This piece carries the socket and shade of a desk lamp and turns with them on the upper pivot, 4,000 a year. From that pivot, the socket's 16.5 mm hub seats 25 mm out, joined by a 10.1 mm tube, 27 threads per inch, which reaches 10 mm inward on an axis 7 mm behind the plane where the two halves of the joint meet. The fixed half has a disc of 13 mm radius, a 23 × 18 × 1.5 mm friction washer is centred on the plane, and a bolt with a 12 mm head and a 6.4 mm square, 3 mm long, has to turn with this piece, its head seated 6.5 mm from the plane; it pulls with 160 N, the head's weight gives 0.29 N m and the joint slips at 0.67 N m.

The round neck has to meet the socket's hub neatly, so it is 17 mm across against 16.5 mm. It swells out of a disc of 13 mm radius that matches the fixed half.

The bolt's head sits in a 15 mm spot face on the back of the disc. The neck starts 8 mm from the pivot, just outside that face, so the cutter does not run into it. A 6.7 mm square hole, broached through solid metal, makes the bolt turn with the head.

The socket's thread is tapped 12 mm deep for the tube's 10 mm. The drill's full width stops 11.5 mm from the pivot; its 118° point, which the program leaves out, goes 2.8 mm further and ends 1.2 mm short of the spot face. On the friction side a 23.5 mm pocket seats the washer.

Brass CC754S is cast in a gravity die that parts 5.25 mm from the joint's plane round the disc, where the disc is widest, with 3° of draft each way. Along the neck the parting steps up to 7 mm, the neck's axis, where its round sides are widest. The bare friction seat does not rust.

The part in CadQuery (millimetres):

```python
"""Head knuckle."""

import math
import cadquery as cq

IPS8 = 10.1
IPS8_CORE = 9.2
TOP_SPLIT = 7
GAP = 0.5
DRAFT = 3
LOW_T = 8.5
TOP_R = 13
EYE_T, EYE_EDGE, EYE_D, EYE_L, EYE_SHOULDER, EYE_TAIL = 7.75, 2.25, 17, 25, 14.5, (26, 18)  # the head's half
EYE_PARTING = 5.25  # its head is widest here, short of the neck's axis
EYE_TAP = 12
EYE_DRILL = 13.5
TOP_FRICTION_D = 23
FRICTION_T = 1.5
FRICTION_PLAY = 0.5
SQUARE_HOLE = 6.7
SPOT_D, HEAD_SEAT = 15, 6.5  # bare spot face for the bolt's head, from where the halves meet
SEAT_Z = FRICTION_T / 2
SLOPE = math.tan(math.radians(DRAFT))


def teardrop(plane, r, flank, length, radius=6):
    """A round head's outline, with straight flanks to a blunt tail with rounded corners."""
    a = math.radians(flank)
    x, y = r * math.sin(a), r * math.cos(a)
    tip = y - (length - x) * math.tan(a)
    run = radius * math.tan((math.pi / 2 - a) / 2)
    corner_x, corner_y = length - run * math.cos(a), tip + run * math.sin(a)
    return (
        cq.Workplane(plane)
        .moveTo(x, y)
        .threePointArc((-r, 0), (x, -y))
        .lineTo(corner_x, -corner_y)
        .tangentArcPoint((length, -tip + run), relative=False)
        .lineTo(length, tip - run)
        .tangentArcPoint((corner_x, corner_y), relative=False)
        .close()
    )


def round_neck(d, length, start):
    """Swells out of the head."""
    profile = (
        cq.Sketch()
        .polygon([
            (start, 0),
            (start + 1, d / 4),
            (start + d / 2, d / 2),
            (length, d / 2),
            (length, 0),
            (start, 0),
        ])
        .vertices(cq.selectors.NearestToPointSelector((start + 1, d / 4, 0)))
        .fillet(3)
        .reset()
        .vertices(cq.selectors.NearestToPointSelector((start + d / 2, d / 2, 0)))
        .fillet(6)
        .reset()
    )
    return (
        cq.Workplane("XZ", origin=(0, 0, TOP_SPLIT))
        .placeSketch(profile)
        .revolve(360, (0, 0, 0), (1, 0, 0))
    )


def eye_casting():
    """A head on its neck, cut back to the shoulder where the other half turns."""
    up = cq.Plane(origin=(0, 0, EYE_PARTING), xDir=(1, 0, 0), normal=(0, 0, 1))
    down = cq.Plane(origin=(0, 0, EYE_PARTING), xDir=(1, 0, 0), normal=(0, 0, -1))
    top = (
        teardrop(up, TOP_R, *EYE_TAIL)
        .extrude(EYE_T - EYE_PARTING, taper=DRAFT)
        .faces(">Z")
        .edges()
        .fillet(EYE_EDGE)
    )
    bottom = teardrop(down, TOP_R, *EYE_TAIL).extrude(EYE_PARTING, taper=DRAFT)
    clearance = (
        cq.Workplane("XZ")
        .polyline([
            (-2 * TOP_R, GAP / 2),
            (-2 * TOP_R, -20),
            (EYE_SHOULDER + 20 * SLOPE, -20),
            (EYE_SHOULDER, GAP / 2),
        ])
        .close()
        .extrude(2 * TOP_R, both=True)
    )
    return top.union(bottom).union(round_neck(EYE_D, EYE_L, SPOT_D / 2 + 0.5)).cut(clearance)


washer_seat = cq.Workplane("XY").circle((TOP_FRICTION_D + FRICTION_PLAY) / 2).extrude(SEAT_Z)
square_hole = cq.Workplane("XY").rect(SQUARE_HOLE, SQUARE_HOLE).extrude(LOW_T)
spot_face = cq.Workplane("XY", origin=(0, 0, HEAD_SEAT)).circle(SPOT_D / 2).extrude(LOW_T)

mouth = cq.Workplane("YZ", origin=(EYE_L, 0, TOP_SPLIT))
thread = mouth.circle(IPS8 / 2).extrude(-EYE_TAP)
core = mouth.circle(IPS8_CORE / 2).extrude(-EYE_DRILL)

result = (
    eye_casting()
    .cut(washer_seat)
    .cut(square_hole)
    .cut(spot_face)
    .cut(thread)
    .cut(core)
)
```
